- A folding drone arm turns on this pin, through 102 degrees, by hand.
- Fork: aluminium, 34 mm over its outer faces, 18.2 mm between cheeks, with 8 mm bores in both.
- Between the cheeks: two bronze bushes with 8.00 mm bores, each 8.5 mm long, 1 mm apart.
- The pin must run freely in the bushes, stay put under vibration, and come out with hand tools.
- Loads across it, through the bushes: 5.4 kN at full thrust, and an estimated 13 kN for an instant when an arm is dropped onto its stop.
- Rain, dust and fertiliser; the joint has no seal.
- 960 a year.

At full thrust the shank has 5,400 / (2 × 49.8) = 54 MPa in shear. Bending governs. From the middle of a bush to the middle of a cheek is 8.3 mm, so 2.7 kN a side gives about 450 MPa.

That calls for a steel that hardens and still resists rust: 17-4PH, turned, aged at 550 °C to about HRC 36 and ground to 7.96 mm. 420 would need a temper near 580 °C to come down to this hardness, which costs it both toughness and rust resistance, and fertiliser would pit it. By the same sum a dropped arm reaches about 1,090 MPa, past the yield of about 1,000 MPa. I age the steel beyond its hardest for toughness, so that an overloaded pin bends before it breaks, and a drop test must settle it.

A 13 mm head with flats 10 mm apart takes a spanner. The other end is threaded M6 for a lock nut and washer. The shank stops 0.3 mm inside the fork's face, so that the washer bears on the fork and not on the shank. A 4.6 mm neck gives the thread a clean run-out. Under the head, a groove 1 mm wide and 0.2 mm deep does the same for the grinding wheel. In a plain corner the wheel would leave a radius, and the shank clears the fork's bore by only 0.02 mm a side: a radius of 0.3 mm would foul the bore's edge and hold the head about 0.2 mm off the fork. The groove lies within the cheek, clear of the bushes, where the pin hardly bends.

The part in build123d (millimetres):

```python
"""Hinge pin, of 17-4PH aged at 550 °C, its shank ground."""

from build123d import *

PIVOT_D = 8
FORK_W = 34
PIN_PLAY, PIN_HEAD_D, PIN_HEAD_T, PIN_THREAD_L, PIN_FLATS = 0.04, 13, 3, 11, 10
PIN_RELIEF_L, PIN_RELIEF_T = 1, 0.2     # the grinding wheel runs out in a groove under the head


def block(x0, x1, y0, y1, z0, z1, mode=Mode.ADD):
    with Locations((min(x0, x1), min(y0, y1), min(z0, z1))):
        Box(abs(x1 - x0), abs(y1 - y0), abs(z1 - z0), align=Align.MIN, mode=mode)


def turned(profile):
    """A solid of revolution about z from (radius, height) corners."""
    with BuildPart() as part:
        with BuildSketch(Plane.XZ):
            with BuildLine():
                Polyline(*profile, close=True)
            make_face()
        revolve(axis=Axis.Z)
    return part.part


PIN_L = FORK_W - 0.3
PIN_PROFILE = [(0, PIN_HEAD_T), (PIN_HEAD_D / 2 - 0.5, PIN_HEAD_T), (PIN_HEAD_D / 2, PIN_HEAD_T - 0.5), (PIN_HEAD_D / 2, 0),
               ((PIVOT_D - PIN_PLAY) / 2 - PIN_RELIEF_T, 0), ((PIVOT_D - PIN_PLAY) / 2 - PIN_RELIEF_T, -PIN_RELIEF_L), ((PIVOT_D - PIN_PLAY) / 2, -PIN_RELIEF_L),
               ((PIVOT_D - PIN_PLAY) / 2, 0.5 - PIN_L), ((PIVOT_D - PIN_PLAY) / 2 - 0.5, -PIN_L), (2.3, -PIN_L), (2.3, -PIN_L - 2), (3, -PIN_L - 2),
               (3, 0.7 - PIN_L - PIN_THREAD_L), (2.3, -PIN_L - PIN_THREAD_L), (0, -PIN_L - PIN_THREAD_L)]

with BuildPart() as pin:
    add(turned(PIN_PROFILE))
    for s in (-1, 1):
        block(-PIN_HEAD_D, PIN_HEAD_D, s * PIN_FLATS / 2, s * PIN_HEAD_D, 0.8, PIN_HEAD_T, Mode.SUBTRACT)

result = pin.part
```
